We need the base cover of a splash-proof hobby servo, 50,000 a year. Take the middle of its underside as datum, z up, x towards the lead, in mm.

- Above it, at z 3.6, sits the case: 40.1×19.9 outside, 37.5×17.3 inside, with posts of radius 1.95 round the screws. A 0.6 cord ring seals the joint.
- Four Ø1.7 screws at (±17.2, ±7.1) enter from below. Heads are Ø3.7×1.2 and may not stand out below; each has a 0.5 cord ring.
- The control board, 35.2×15×0.8 and cut back to radius 2.15 round the screws, has its underside at z 2.6; ledges in the case bear on its top at x 7. Hold its lead end up, near x 15. The motor's end, Ø15.4 at x -9.85, comes down to z 3.4, and its tags reach down to z 1.8.
- A flat-bottomed rubber lead seal, 8.4 wide, rests on the joint at the +x end.

The servo is tilted, lead first, into a 41 long opening.

Only 3.6 mm of height has to hold the seal, the screw heads and the room under the board.

The screw heads sit in corner notches 1.3 mm high, so they end 0.1 mm above the underside. Inside, the corners step up to z 2.3 over those notches. Elsewhere the floor is 1.2 mm thick, which leaves the motor tags 0.6 mm.

The rim has a groove 0.8 x 0.45 mm, squeezing the 0.6 mm cord by 25%, and a 0.6 mm land outside it. A lip 0.7 mm high locates the cover in the case with 0.1 mm of play. It is left out at the lead's end, where the rubber needs a flat seat.

Two small rests reach 0.04 mm past the board's underside. They spring it upwards without holding the joint open.

The lower end edges are bevelled by 1.2 mm for tilting into the opening. The cover is injection moulded in glass-filled PBT, gated in a central dimple so that the rim fills evenly.

The part in build123d (millimetres):

```python
"""Bottom cover."""

from math import radians, tan
from build123d import *

LENGTH = 40.5
WIDTH = 20.3
CORNER_R = 1.0
LOWER_SEAM_Z, UPPER_SEAM_Z = 3.6, 25.0
DRAFT = 0.5
TAPER = (UPPER_SEAM_Z - LOWER_SEAM_Z) * tan(radians(DRAFT))  # a side, between the seams
WALL = 1.3
INNER_R = 0.3
GROOVE_W = 0.8
GROOVE_DEPTH = 0.45
GROOVE_R = 1.1
RIM_INSET = 2.2  # the inside of the grooved rim
LAND_W, LIP_H, LIP_DRAFT = 0.6, 0.7, 5
LIP_INSET = LAND_W + GROOVE_W
LIP_PLAY = LIP_INSET - WALL
COVER_DRAFT, COVER_SIDE_BEVEL, COVER_END_BEVEL = 2, 0.9, 1.2  # the end's bevel lets it tilt into a 41 mm opening, lead first
NOTCH_R, NOTCH_Z = 2.0, 1.3  # corner notches for the screw heads
FLOOR_T = 1.2
SCREW_X, SCREW_Y = 17.2, 7.1
CLEAR_D = 1.8
POST_R = 1.95
STEP_R = 3.0
STEP_Z = 2.3
SCREW_GLAND_D = 2.95
SCREW_GLAND_DEPTH = 0.38
DECK_Z = 19.7
DECK_T = 1.3
UNDER_DECK_Z = DECK_Z - DECK_T
DIMPLE_D, DIMPLE_DEPTH = 1.5, 0.15  # each gate lies in a dimple, so that its stub can't scrape
RIB_T = 1.0
MOTOR_L = 15.0
BOARD_T = 0.8
BOARD_TOP_Z = UNDER_DECK_Z - MOTOR_L
BOARD_Z = BOARD_TOP_Z - BOARD_T
REST_X, REST_Y = 14.4, 6.7  # two rests on the cover's steps, under the lead's end of the board
REST_Z = BOARD_Z + 0.04  # they spring the board against the ledges, too lightly to hold the seam open


def level(z, x=0.0):
    return Plane.XY.offset(z).shift_origin((x, 0, z))


def outline(z, inset=0.0, radius=CORNER_R):
    """The case in plan, drawn in by inset."""
    with BuildSketch(level(z)) as plan:
        RectangleRounded(LENGTH - 2 * inset, WIDTH - 2 * inset, radius)
    return plan.sketch


def room(z, inset, post):
    """A room of the case in plan, with a post round each corner screw."""
    reach = 5.0
    with BuildSketch(level(z)) as plan:
        Rectangle(LENGTH - 2 * inset, WIDTH - 2 * inset)
        with GridLocations(2 * (SCREW_X + reach), 2 * (SCREW_Y + reach), 2, 2):
            RectangleRounded(2 * (post + reach), 2 * (post + reach), post, mode=Mode.SUBTRACT)
    return plan.sketch


def pocket(plan, depth):
    """A drafted pocket from a plan, up (depth > 0) or down, rounded at its floor."""
    with BuildPart() as solid:
        extrude(plan, depth, taper=DRAFT)
        fillet(solid.edges().group_by(Axis.Z)[-1 if depth > 0 else 0], INNER_R)
    return solid.part


def groove(z, inset):
    """A seal's groove, whose outer wall is drawn in by inset."""
    with BuildSketch(level(z)) as plan:
        add(outline(0, inset, GROOVE_R + GROOVE_W))
        add(outline(0, inset + GROOVE_W, GROOVE_R), mode=Mode.SUBTRACT)
    return plan.sketch


def lip():
    """The cover's locating lip: a length on each side but the lead's, which ends at the middle case's corner posts."""
    with BuildSketch(level(LOWER_SEAM_Z)) as plan:
        add(room(0, TAPER + LIP_INSET, POST_R + LIP_PLAY))
        with Locations((TAPER + RIM_INSET, 0)):
            Rectangle(LENGTH, WIDTH - 2 * (TAPER + RIM_INSET), mode=Mode.SUBTRACT)
    return plan.sketch


def screw_holes(z, d):
    with BuildSketch(level(z)) as plan:
        with GridLocations(2 * SCREW_X, 2 * SCREW_Y, 2, 2):
            Circle(d / 2)
    return plan.sketch


def dimples(radius, z, way, count=3):
    """A dimple for each pin gate, in a face at z that looks up (way 1) or down (way -1)."""
    with BuildPart() as solid:
        with BuildSketch(level(z)):
            with PolarLocations(radius, count):
                Circle(DIMPLE_D / 2)
        extrude(amount=-way * DIMPLE_DEPTH)
    return solid.part


with BuildPart() as cover:
    extrude(outline(LOWER_SEAM_Z, TAPER, CORNER_R - TAPER), -LOWER_SEAM_Z, taper=COVER_DRAFT)
    with BuildSketch():
        Rectangle(LENGTH, WIDTH)
        add(room(0, 0, NOTCH_R), mode=Mode.SUBTRACT)
    extrude(amount=NOTCH_Z, mode=Mode.SUBTRACT)
    for along, across, bevel in ((Axis.X, Axis.Y, COVER_SIDE_BEVEL), (Axis.Y, Axis.X, COVER_END_BEVEL)):
        edges = cover.edges().group_by(Axis.Z)[0].filter_by(along).sort_by(across)
        chamfer([edges[0], edges[-1]], bevel)
    add(dimples(0, 0, -1, 1), mode=Mode.SUBTRACT)

    # rim with seal groove and lip; tray with a step in each corner, and two rests for the board
    extrude(groove(LOWER_SEAM_Z, TAPER + LAND_W), -GROOVE_DEPTH, taper=DRAFT, mode=Mode.SUBTRACT)
    extrude(lip(), LIP_H, taper=LIP_DRAFT)
    extrude(room(STEP_Z, TAPER + RIM_INSET, POST_R), LOWER_SEAM_Z - STEP_Z, mode=Mode.SUBTRACT)
    add(pocket(room(STEP_Z, TAPER + RIM_INSET, STEP_R), FLOOR_T - STEP_Z), mode=Mode.SUBTRACT)
    with Locations([(REST_X, sy * REST_Y, STEP_Z) for sy in (1, -1)]):
        Box(SCREW_X - REST_X - CLEAR_D, RIB_T, REST_Z - STEP_Z, align=(Align.MIN, Align.CENTER, Align.MIN))

    # screw holes, with a gland for the ring under each head
    extrude(screw_holes(NOTCH_Z, CLEAR_D), LOWER_SEAM_Z, mode=Mode.SUBTRACT)
    extrude(screw_holes(NOTCH_Z, SCREW_GLAND_D), SCREW_GLAND_DEPTH, mode=Mode.SUBTRACT)

result = cover.part
```
